At the left end of a shear's table a plate must join the table beam to the side frame, and it carries up to 41 kN downward when the cut ends there. Take y rearward from the cutting line and z from the table's surface: the bed plate butts against it at y -70 to -30, down to z -305; the frame's guide bar is welded on at y -35 to -15, and so are two ribs of the frame, one upright at y -410 to -390 and one lying flat at y -350 to -130, z -20 to 0. The 10 mm table top lies on it, an apron angle of 8 mm plate covers its front corner (front face y -435, upper leg back to y -355, lower edge z -113), the blade beam moves down behind y 0, and a 25 mm cable conduit crosses at y -230, z -80; 60 a year are needed.

The load comes in at the rear, from the bed, and leaves close by through the guide bar. So the plate is deepest there, 325 mm, and its lower edge slopes up to the apron's lower edge, where it only carries the table's front. At 20 mm thick the shear in the deep part is 41 000 / (325 x 20) = 6.3 N/mm2, and there is enough metal for heavy fillet welds on both sides.

S235 welds easily and is strong enough. The plate is laser cut and needs no machining of its own, since it is joined by welds only.

Its upper edge is stepped down by 8 mm under the apron's leg, with the front corner cut off to clear the bend. The rear edge stops at y -15, well clear of the beam. A 25.4 mm hole takes the conduit.

The part in CadQuery (millimetres):

```python
"""Left cheek."""

import cadquery as cq

WALL = 10
FRONT = -435
TABLE_Z = 820
CABLE_WAY_Y = -230
SENSOR_WAY_Z = 740
CONDUIT_D = 25
CONDUIT_HOLE = CONDUIT_D + 0.4
GIB_ROOM = 15
TOP_T = 10
CHEEK_T, CHEEK_FRONT = 20, FRONT + WALL
BED_BOTTOM = -335
APRON_T = 8
APRON_LEG = 80
APRON_BOTTOM = -113

LEFT_CHEEK_EDGE = [(CHEEK_FRONT, APRON_BOTTOM), (-300, APRON_BOTTOM), (-120, BED_BOTTOM)]
UNDER_APRON = -TOP_T - APRON_T


def under_table(front):
    """The upper edge of a plate that carries table top and apron, from the rear."""
    step = FRONT + APRON_LEG + 1
    return [(step, -TOP_T), (step, UNDER_APRON), (front + 12, UNDER_APRON), (front, UNDER_APRON - 12)]


plate = (
    cq.Workplane("YZ")
    .polyline([(-GIB_ROOM, BED_BOTTOM), (-GIB_ROOM, -TOP_T), *under_table(CHEEK_FRONT), *LEFT_CHEEK_EDGE])
    .close()
    .moveTo(CABLE_WAY_Y, SENSOR_WAY_Z - TABLE_Z)
    .circle(CONDUIT_HOLE / 2)
    .extrude(CHEEK_T / 2, both=True)
)

result = plate
```
